Behind the hinge side of each powered door on a serving robot there is an upright gap that fingers and crumbs can enter. A strip must close it. Take the middle of the cabin wall's front edge as zero, with x outboard and y forwards.
- Wall: 3 mm sheet, its edge free for 6 mm and more behind zero.
- Shut door: at its top and bottom rails the heel ends at y 17 and spans x −0.5 to 7.5; the leaf between them ends at y 19.5 and spans x 2.35 to 5.35.
- Outer skin: edge at y 5, from x 8 outwards.
- Hinge axis at x −8.5, y 33. The heel's corner sweeps a radius of 22.6 mm about it.
- Stop horns: one on each rail, 20 mm high, reaches back from the heel to y 5, where it spans x −6.5 to −1.5. It sweeps a radius of 28.6 mm, and swings inboard as the door opens.
- Door height 757 mm.
- A finger pushed in must not be pinched or cut.
- Wiped daily; 3,000 a year, for right and left.

The section is the same from top to bottom but for a notch at each end, so this is an EPDM extrusion, cut to 757 mm and then notched. Rubber folds away from a finger, where a rigid strip would make a new edge to pinch against.

A channel with 1.2 mm walls sits over the last 6 mm of the sheet. Its slot is 3 mm, the sheet's own thickness, so it does not hold by squeeze: it is glued to the sheet along its whole length. From its front a fin of about the same wall slants forwards and out, and ends at x 7.1, y 18. That is 1.5 mm short of the shut door's leaf and 0.9 mm inside the skin. Over 22 mm at each end, where the rails pass, it is cut back to y 14, 3 mm short of them. If it ended there along its whole length, it would leave 5.5 mm for crumbs beside the leaf. The gap is still not wholly closed: crumbs under 1.7 mm pass between the corners of fin and leaf, and crumbs under 3 mm at the rails. Between the fin and the skin's edge another 4.2 mm would stay open, and let crumbs in behind the skin. So a second soft fin runs from the channel's outer front corner to x 8.5, y 3. That is 0.5 mm more than the room there, so it leans on the skin's edge.

Beside the rails the fin could not reach further. Its inner corner there is 23.2 mm from the hinge axis and the door's heel sweeps 22.6, so the door passes without dragging on it. The leaf sweeps only 19.3, and between the notches the fin's corner lies 20.8 from the axis. The horns start more than 2.5 mm inboard of the fin and swing away from it; they also clear the channel, which is 32.3 mm from the axis, but by only 3.7 mm. So at the rails the need is missed: a finger that has pushed the fin aside behind an open door is nipped between horn and channel as the door shuts. The strip cannot prevent that. The door's drive must stop and reopen when it meets 0.4 N m, which is 14 N at the horn's tip. Left and right use the same length, turned end for end.

The part in CadQuery (millimetres):

```python
"""Hinge lip. Closes the gap behind a door's heel, and folds away from a finger."""

import cadquery as cq

WALL = 3
DOOR_Z = (332, 1089)
HINGE_LIP, HINGE_LIP_TIP = (1.2, 6), (219.6, -211)  # the soft fin: its wall, the channel's reach over the liner's edge, and where the fin ends, in the robot's coordinates (x from its middle, y backwards from its drive axle)
LINER_HALF = 211
LINER_Y = (-193, 284)
SKIN_FIN_TIP = (221, -196)  # where the second fin ends when free; the skin's edge bends it back by 0.5
RAIL_NOTCH = (22, -207)  # over this length at each end the first fin stops at this y, clear of the door's rails


def hinge_lip_section():
    """About the middle of the front edge of the liner, the cabin's wall: a channel that fits over it, a fin toward the door and one to the skin. Here y runs backwards, so the first fin ends at y -18."""
    (wall, grip), slot = HINGE_LIP, WALL / 2
    (x, y), (skin_x, skin_y) = ((tip[0] - LINER_HALF - WALL / 2, tip[1] - LINER_Y[0]) for tip in (HINGE_LIP_TIP, SKIN_FIN_TIP))
    channel = [(-slot - wall, -wall), (-slot - wall, grip), (-slot, grip), (-slot, 0), (slot, 0), (slot, grip), (slot + wall, grip)]
    skin_fin = [(slot + wall, 0), (skin_x, skin_y + wall), (skin_x, skin_y), (slot + wall, -wall)]
    return [*channel, *skin_fin, (x, y), (x - wall, y), (slot - 0.2, -wall)]


MIDDLE_Z = sum(DOOR_Z) / 2

lip = (
    cq.Workplane("XY", origin=(0, 0, DOOR_Z[0] - MIDDLE_Z))
    .polyline(hinge_lip_section())
    .close()
    .extrude(DOOR_Z[1] - DOOR_Z[0])
    # the tips of both fins and the channel's outer corners
    .edges("|Z and (>X or <Y or >Y)")
    .filter(lambda e: abs(e.Center().x) > WALL / 2 + 0.1)
    .fillet(0.5)
)

length, stop = RAIL_NOTCH[0], RAIL_NOTCH[1] - LINER_Y[0]
notches = (
    cq.Workplane("XY")
    .pushPoints([(0, stop - 10, z - MIDDLE_Z) for z in DOOR_Z])
    .box(10, 10, 2 * length, centered=(False, False, True))
)

result = lip.cut(notches)
```
